One of a pair that grips a tool holder in a robot's parking fork, this jaw turns on a 15.9 mm steel journal at x = 66, y = 32.5 (mm from the fork's rear edge and centre line), held in a 9.1 mm space between the base plate and a flange 19.5 mm across and 2.5 mm thick, with a cover 12 mm from the plate. It must snap round a groove centred at x = 135.5, y = 0, with a root 55 mm across and 5.1 mm wide, 4 mm deep, its flanks 30° off level on the cover side and 45° on the plate side, and carry 25 N there without grease. Two 8 mm springs cross the centre line at x = 18 and 28, pressing with 43 N each at 65 mm long; a 6 mm pin at (28.5, 48.5) stops the empty jaw, a block corner at (40, 13.5) stops it 7° open, and 1,000 are needed a year.

Acetal slides on the holder and on the steel journal without grease, and at 1,000 a year it is milled from plate. At 11.5 mm thick the jaw leaves 0.5 mm in the space under the cover. A 20.5 mm recess, 2.6 mm deep, takes the flange and leaves 0.2 mm of end play.

The inner edge is bevelled at 30° and 45° into a rib that fits the groove. Its seat wraps 35° to each side of the holder's middle, between noses of 14 mm radius, and a 30° lead-in lets the holder wedge the jaw open. The front nose has to move 8 mm, which takes 5° at 93 mm from the pivot, so 2° remain for a holder off centre. The empty seat closes 0.5 mm too far, so a parked holder carries the spring force instead of the stop pin.

Bores of 8.5 mm, 25 mm deep, guide the springs and leave 1.5 mm walls.

CAD program (CadQuery, mm):

```python
"""Left jaw."""

from math import cos, radians, sin, tan
import cadquery as cq

STOP_AT = (28.5, 48.5)
STOP_D = 6
PIVOT_AT = (66, 32.5)
JAW_T, JAW_GAP, JAW_PLAY, JAW_SWING = 11.5, 0.1, 0.2, 7
HOLDER_D = 63
HOLDER_GROOVE = 4  # a groove of the ribs' section, on whose root their crests bear
RIB = 3.5  # the rib's 45 degree flank, toward the base
FLANK, FLANK_ANGLE = 5, 30  # the flank toward the cover carries the tool
FLANK_RISE = FLANK * tan(radians(FLANK_ANGLE))
SEAT_R = HOLDER_D / 2 - HOLDER_GROOVE
SEAT_X = 135.5  # the middle of a parked holder
SEAT_NIP = 0.5  # an empty jaw shuts this much past the holder
SEAT_ANGLE, NOSE_R, LEAD_ANGLE, RUN_OUT_ANGLE = 35, 14, 30, 20
JAW_X, JAW_TIP_Y, JAW_TIP_R = 171, 37.5, 10
JAW_ELBOW, JAW_ELBOW_R = (136.5, 52.3), 20
JAW_HEEL = (45, 44)
JAW_INNER_Y = 19.5
TAIL_X, TAIL_END, TAIL_BEND, TAIL_R = 12, 70, 80, 3.5
BOSS_X, BOSS_Y, BOSS_R = 34, 7.5, 1.5  # holds the jaw springs
JAW_SPRING_XS = (18, 28)  # together 55 N at the seat; a 5 kg tool cams each rib out with 14.5 N
JAW_SPRING_BORE, JAW_SPRING_DEPTH = 8.5, 25
JAW_BORE, FLANGE_BORE = 16, 20.5
FLANGE_T = 2.5
FLANGE_DEPTH = FLANGE_T + JAW_PLAY - JAW_GAP
BLOCK_W = 27
BLOCK_FROM = 40
TAIL_Y = PIVOT_AT[1] + (PIVOT_AT[0] - BLOCK_FROM) * sin(radians(JAW_SWING)) - (PIVOT_AT[1] - BLOCK_W / 2) * cos(radians(JAW_SWING))
DRILL_CONE = tan(radians(31))  # rise of a 118 degree point


def corners(body, *points):
    upright = body.edges("|Z")
    return body.newObject(
        [upright.edges(cq.selectors.NearestToPointSelector((x, y, JAW_T / 2))).val() for x, y in points]
    )


def drilled(diameter, depth):
    """The room that a twist drill leaves, along +y from its mouth."""
    r = diameter / 2
    return (
        cq.Workplane("XY")
        .moveTo(0, -r)
        .lineTo(r, -r)
        .lineTo(r, depth)
        .lineTo(0, depth + r * DRILL_CONE)
        .close()
        .revolve(360, (0, 0, 0), (0, 1, 0))
    )


def way(angle):
    return cq.Vector(sin(radians(angle)), cos(radians(angle)), 0)


def jaw_rib(overrun=0):
    """The crest of the left jaw's rib: run-out, round seat between two noses, and lead-in."""
    seat = cq.Vector(SEAT_X, -SEAT_NIP, 0)
    seat_from, seat_to = (seat + way(side * SEAT_ANGLE) * SEAT_R for side in (-1, 1))
    nose_from, nose_to = (seat + way(side * SEAT_ANGLE) * (SEAT_R + NOSE_R) for side in (-1, 1))
    run_out = nose_from - way(-RUN_OUT_ANGLE) * NOSE_R
    lead_in = nose_to - way(-LEAD_ANGLE) * NOSE_R
    start_y = JAW_INNER_Y - overrun * tan(radians(RUN_OUT_ANGLE))
    end_x = JAW_X + overrun
    return (
        cq.Workplane("XY")
        .moveTo(run_out.x - (run_out.y - start_y) / tan(radians(RUN_OUT_ANGLE)), start_y)
        .lineTo(run_out.x, run_out.y)
        .threePointArc(nose_from - way(-(SEAT_ANGLE + RUN_OUT_ANGLE) / 2) * NOSE_R, seat_from)
        .threePointArc(seat + way(0) * SEAT_R, seat_to)
        .threePointArc(nose_to - way((SEAT_ANGLE - LEAD_ANGLE) / 2) * NOSE_R, lead_in)
        .lineTo(end_x, lead_in.y + (end_x - lead_in.x) * tan(radians(LEAD_ANGLE)))
    )


def jaw_blank():
    rest_y = STOP_AT[1] - STOP_D / 2  # the pad that rests on the stop pin
    pad = [(STOP_AT[0] + STOP_D / 2, rest_y), (TAIL_X, rest_y)]
    boss = [(TAIL_X, BOSS_Y), (BOSS_X, BOSS_Y)]
    tail = [(BOSS_X, TAIL_Y), (TAIL_END, TAIL_Y)]
    tip, bend = (JAW_X, JAW_TIP_Y), (TAIL_BEND, JAW_INNER_Y)
    plan = jaw_rib()
    for x, y in (tip, JAW_ELBOW, JAW_HEEL, *pad, *boss, *tail, bend):
        plan = plan.lineTo(x, y)
    blank = plan.close().extrude(JAW_T)
    blank = corners(blank, tip).fillet(JAW_TIP_R)
    blank = corners(blank, JAW_ELBOW, JAW_HEEL, bend).fillet(JAW_ELBOW_R)
    blank = corners(blank, *pad, *tail).fillet(TAIL_R)
    return corners(blank, *boss).fillet(BOSS_R)


def flank_room(z, width, rise):
    """The room beside a flank of the rib, past both ends; a negative rise leads down from z."""
    path = jaw_rib(overrun=20).wire().val()
    across = cq.Plane(
        origin=path.startPoint(),
        xDir=way(-RUN_OUT_ANGLE),
        normal=way(90 - RUN_OUT_ANGLE),
    )
    return (
        cq.Workplane(across)
        .moveTo(2 * width, z - rise)
        .lineTo(-width, z + 2 * rise)
        .lineTo(-width, z - rise)
        .close()
        .sweep(path)
    )


jaw = jaw_blank()
for z, width, rise in ((0, FLANK, FLANK_RISE), (JAW_T, RIB, -RIB)):
    jaw = jaw.cut(flank_room(z, width, rise))

pivot = cq.Workplane("XY").moveTo(*PIVOT_AT)
jaw = jaw.cut(pivot.circle(JAW_BORE / 2).extrude(JAW_T))
flange = cq.Workplane("XY").moveTo(*PIVOT_AT)
jaw = jaw.cut(flange.circle(FLANGE_BORE / 2).extrude(FLANGE_DEPTH))

for x in JAW_SPRING_XS:
    jaw = jaw.cut(drilled(JAW_SPRING_BORE, JAW_SPRING_DEPTH).translate((x, BOSS_Y, JAW_T / 2)))

result = jaw
```
